- Lever that lifts a drive unit's wheels off the floor so that the vehicle can be pushed. Datum: its pivot axis; y ahead, z up.
- It turns on a 12 mm pin between two lugs, 13 mm apart.
- An electric cylinder pulls backwards with up to 1500 N on an 8 mm pin at y = 3, z = 45; its fork is 13 mm wide inside.
- The lever raises a disc on an upright column 98 mm ahead. The disc's radius is 62 mm, its underside at z = 24. A 66 mm sleeve stands round the column below it.
- Contact must follow the disc from 10 mm below to 15 mm above that height, with about 1050 N at the top.
- Switches of 8 mm look at the lever's faces at y = ±16.5, z = 22; one should be covered near each end of the swing, never both.
- A frame lies at z = -24.
- 300 a year.

The roller must touch between the disc's rim, 36 mm ahead, and the sleeve, 65 mm ahead, so I put it at y = 50. It is a 16 mm needle cam follower, because it rolls under the disc while loaded; its centre is at z = 16.

The lever is laser-cut from 12 mm S235, tumbled and zinc-plated, with 0.5 mm to each lug. The pivot is reamed to 14 mm for a plain bush and the follower's hole to 6 mm. At full pull the pivot section, 24 mm high less its bore, bears 1500 × 45/923 = 73 MPa.

The front arm runs low and turns up only at its tip. A straight arm would swing over the front switch at the top of the lift. Its elbow still clears the frame by 3 mm when parked. The upper arm covers one switch near each end.

The roller stands beside the arm, so its load twists the short bush. I accept that for a lift used only now and then.

The model, in FreeCAD:

```python
"""Rocker."""

import math
import FreeCAD as App
import Part
from FreeCAD import Vector

DISC_Z = 234
PIVOT_Z = 210
PIVOT_D = 12
ROCKER_T = 12
FOLLOWER_D = 16
FOLLOWER_SHANK = (6, 8)
ROCKER_EYE, ROCKER_TIP = (3, 45), (50, DISC_Z - FOLLOWER_D / 2 - PIVOT_Z)  # for the cylinder and the follower, from the pivot
CLEVIS_PIN = 8
LEAD_IN = 0.5  # chamfer at the mouth of a fitted bore


def fitted_bore(d, start, end):
    """A bore between two faces of the part, with a lead-in at both mouths."""
    start, end = Vector(*start), Vector(*end)
    way = end - start
    bore = Part.makeCylinder(d / 2, way.Length, start, way)
    return bore.multiFuse([
        Part.makeCone(d / 2 + LEAD_IN, d / 2, LEAD_IN, start, way),
        Part.makeCone(d / 2 + LEAD_IN, d / 2, LEAD_IN, end, start - end),
    ])


def tangent(a, b):
    """The outward normal of the line that runs from circle a to circle b."""
    (ax, ay, ra), (bx, by, rb) = a, b
    turn = math.atan2(by - ay, bx - ax) - math.acos((ra - rb) / math.hypot(bx - ax, by - ay))
    return Vector(0, math.cos(turn), math.sin(turn))


def inner_fillet(a, b, y, radius):
    """The circle of a fillet between the line from circle a to circle b and the level top at y."""
    out = tangent(a, b)
    cy = y + radius
    cx = a[0] + (a[2] + radius - out.z * (cy - a[1])) / out.y
    return (cx, cy, -radius)


def hull(*circles):
    """The outline drawn round circles (x, y, radius), given anticlockwise; a negative radius bends inwards."""
    following = circles[1:] + circles[:1]
    outs = [tangent(a, b) for a, b in zip(circles, following)]
    edges = []
    for i, ((ax, ay, ra), (bx, by, rb)) in enumerate(zip(circles, following)):
        a, b = Vector(0, ax, ay), Vector(0, bx, by)
        before, out = outs[i - 1], outs[i]
        middle = before + out
        middle.normalize()
        edges.append(Part.Arc(a + before * ra, a + middle * ra, a + out * ra).toShape())
        edges.append(Part.LineSegment(a + out * ra, b + out * rb).toShape())
    return Part.Face(Part.Wire(edges))


half = 9  # of the lower arm's height
elbow = (ROCKER_TIP[0] - 6, half - PIVOT_D)

# a needle roller at its tip lifts the disc: no ball unit that fits here bears the 1050 N
pivot_end = (0, 0, PIVOT_D)
eye_end = (*ROCKER_EYE, 10)
elbow_end = (*elbow, half)
tip_end = (*ROCKER_TIP, FOLLOWER_D / 2 - 1.5)
outline = hull(
    pivot_end,
    elbow_end,
    tip_end,
    inner_fillet(tip_end, elbow_end, elbow[1] + half, 8),
    inner_fillet(pivot_end, eye_end, elbow[1] + half, 8),
    eye_end,
)
outline.translate(Vector(-ROCKER_T / 2, 0, 0))
rocker = outline.extrude(Vector(ROCKER_T, 0, 0))

rocker = rocker.cut(Part.makeCylinder((CLEVIS_PIN + 0.1) / 2, ROCKER_T + 2, Vector(-ROCKER_T / 2 - 1, *ROCKER_EYE), Vector(1, 0, 0)))
for d, at in ((PIVOT_D + 2, (0, 0)), (FOLLOWER_SHANK[0], ROCKER_TIP)):
    rocker = rocker.cut(fitted_bore(d, (-ROCKER_T / 2, *at), (ROCKER_T / 2, *at)))

result = rocker.removeSplitter()
Part.show(result)
```
